Please design the piece hidden in the cabinet's front sill that the lower door hinge screws into.

Datum: the back of the front frame sheet, on the cabinet's centreline, 415 mm above the floor. The hinge bracket's three M5 screws arrive at 371 right, 24 and 50 up, and at 322 right, 18 up. Two more M5 screws come through at 371 left, 24 and 50 up.

A careless pull on the fully open door puts 70 N m on the bracket about a vertical axis. The frame sheet is only 0.76 mm thick, so your piece must lead this moment across to the far side wall.

The side walls stand at 380 left and right. Between 350 left and 350 right, a trim strip occupies everything from 39 up. The bay's roof is 34 below the datum, and 60 mm is free behind. Foam will surround the piece for good. We need 2,000 a year.

The moment bends the piece in plan, so depth from front to back matters most. A flat strip 34 high and 4.76 thick has a section modulus of 128 mm³, and 70 N m would put 545 MPa in it. With a horizontal leg 40 deep the modulus is about 1,850 mm³ and the stress about 40 MPa, well under the 235 MPa yield of S235. An angle it is: laser cut, with one bend of 5.95 inner radius.

The screws set the thickness. The inner one stands 49 mm from the outer pair and takes 1.4 kN, and 4.76 mm gives an M5 thread about six turns. Its hole, 18 up, ends only about 5 mm from the bend, one thickness where two are usual, and bending would pull it out of round. So the laser leaves this hole out, and it is drilled and tapped after bending. The model shows the finished angle with all five holes; the flat pattern for the laser has only the other four.

The angle is 758 long, just short of both walls. Its upright leg is 34 high, which leaves 5 under the trim. Only at the ends, beyond 360, does it rise to 60, to reach the screws at 50 up. Zinc plating protects the tapped holes.

CAD program (CadQuery, mm):

```python
"""Sill angle.

X points to the front, Y to the right and Z up. The origin is on the floor, in the front face of the frame sheet:
0.76 in front of the brief's datum and 415 below it.
"""

import cadquery as cq

HALF = 381
SKIN = 0.76
HEAVY = 4.76
WALL = 50
SILL = (40, 34)
DOOR_LOW = 430
HINGE_Y = 355
HINGE_GAP = 15
HINGE_HOLES = [(371, 24), (371, 50), (322, 18), (294, 18)]  # y, and height over the brief's datum; the fourth is not used here

low = DOOR_LOW - HINGE_GAP
SILL_SCREWS = [(y, low + up) for y, up in HINGE_HOLES[:3]] + [(-y, low + up) for y, up in HINGE_HOLES[:2]]

# Inner bend radius: 1.25 t in plate
bend = 1.25 * HEAVY

# carries the lower hinge, and leads the door stop's moment across to the other side wall
sill = (
    cq.Workplane("XZ")
    .polyline([
        (-SKIN - SILL[0], low),
        (-SKIN, low),
        (-SKIN, low + 60),
        (-SKIN - HEAVY, low + 60),
        (-SKIN - HEAVY, low + HEAVY),
        (-SKIN - SILL[0], low + HEAVY),
    ])
    .close()
    .extrude(HALF - 2, both=True)
)
sill = sill.edges(cq.selectors.NearestToPointSelector((-SKIN, 0, low))).fillet(bend + HEAVY)
sill = sill.edges(cq.selectors.NearestToPointSelector((-SKIN - HEAVY, 0, low + HEAVY))).fillet(bend)

# The upright is lower between the hinge mounts
opening = (
    cq.Workplane("XY", origin=(0, 0, low + SILL[1]))
    .rect(2 * WALL, 2 * (HINGE_Y + 5))
    .extrude(60)
)

# M5 threads; the hole at 322 right is too near the bend to be laser cut, and is drilled and tapped after bending
screws = (
    cq.Workplane("YZ", origin=(-SKIN, 0, 0))
    .pushPoints(SILL_SCREWS)
    .circle(5 / 2)
    .extrude(6, both=True)
)

result = sill.cut(opening).cut(screws)
```
